This part closes the top of a pipette's handle, keeps the volume wheel in and steadies its upper end. Heights are in mm from the handle's top face.

- The handle's bore is 21.6 mm across at 0 and narrows by 0.02 mm per mm. Two opposite side windows, 13 mm wide, have their upper edges at -5.
- The wheel is 19.7 mm across and its top lies at -6.4. It may rise 0.3 mm at most. A finger pushes it up with about 6 N when locking.
- A sleeve 6.96 mm across turns with the wheel and ends at -2.3. It needs a bearing.
- A hexagonal rod, 4.04 mm over its corners, slides through.
- Fully pressed, the thumb knob's neck comes down to 0. It is 7.6 mm across there and 9.4 mm at +3. Above +4.4 the knob is over 22 mm wide.
- A repairer must be able to lift the part off. It is autoclaved at 121 °C.
- Yearly need: 5,000.

The knob decides the top face. Its neck comes down level with the handle's end, so the middle is dished to 0.5 mm below that level and the neck never lands on it. A flat cap would have to sit lower or cost plunger travel.

The cap is a PP moulding, because it has to flex as it snaps in. Two barbs, each 9 mm wide, stand 0.55 mm out from a skirt 1.2 mm thick. They ride down the bore on ramps and catch about 0.45 mm under the windows' upper edges, with 0.1 mm of play. No screws are needed.

The skirt ends 0.2 mm above the wheel and overlaps its rim, so it is also the wheel's upper stop. A hub bored 7.16 mm surrounds the last 2.2 mm of the sleeve and centres it with 0.1 mm of play all round. The rod passes through a 4.6 mm hole.

Two notches under the 23 mm flange take a blade for lifting the cap off. They are 0.6 mm high from the handle's top face, which leaves up to 0.7 mm of flange above the blade. Cut through the flange's full 1.3 mm, they would give it nothing to lift. Each lies 35° from the middle of a barb; at 45° the corner of the ejector button would stand in front of half of one notch. The barbs are square on top and don't ride out by prising alone. So the repairer presses one in by about 0.45 mm with a blunt pin, through its side window, lifts that side with the blade until the barb bears on the bore, and then does the same with the other.

The model, in OpenSCAD:

```openscad
// Top cap.

$fn = 96;

DRAFT = 0.6;
SLOPE = tan(DRAFT);
TOP = 108;
WINDOW_TOP = 103;
BORE_D = 21.6;
CLAMP_BORE = 7;
SLEEVE_D = CLAMP_BORE - 0.04;
WHEEL_TOP = 101.6;

function bore_r(z) = BORE_D / 2 - SLOPE * (TOP - z);

// A body of revolution about z from [radius, height] corners.
module turned(points) {
    rotate_extrude() polygon(points);
}

module top_cap() {
    skirt = WHEEL_TOP + 0.2 - TOP;
    r = bore_r(WHEEL_TOP) - 0.08;
    hub = SLEEVE_D / 2 + 0.1;
    ledge = WINDOW_TOP - TOP - 0.1;

    difference() {
        union() {
            // its hub is the wheel's upper bearing
            turned([
                [hub, -4.5], [hub, -2], [2.3, -2], [2.3, -0.5],
                [4.8, -0.5], [5.6, 1.3], [11, 1.3], [11.5, 0.8],
                [11.5, 0], [r + 0.08, 0], [r, skirt], [r - 1.2, skirt],
                [r - 1.3, -0.3], [6.8, -0.3], [6.2, -2],
                [hub + 1.35, -2], [hub + 1.25, -4.5]
            ]);

            // barbs: they catch under the side windows' upper edges
            intersection() {
                turned([
                    [r - 0.5, skirt], [r, skirt], [r + 0.55, ledge - 0.2],
                    [r + 0.55, ledge], [r - 0.5, ledge]
                ]);
                cube([9, 30, 30], center = true);
            }
        }

        // pry notches: roofed by the flange, and clear of the ejector button
        for (a = [-55, 125])
            rotate([0, 0, a])
                translate([11.3, 0, 0.2])
                    cube([1.2, 3.5, 0.8], center = true);
    }
}

top_cap();
```
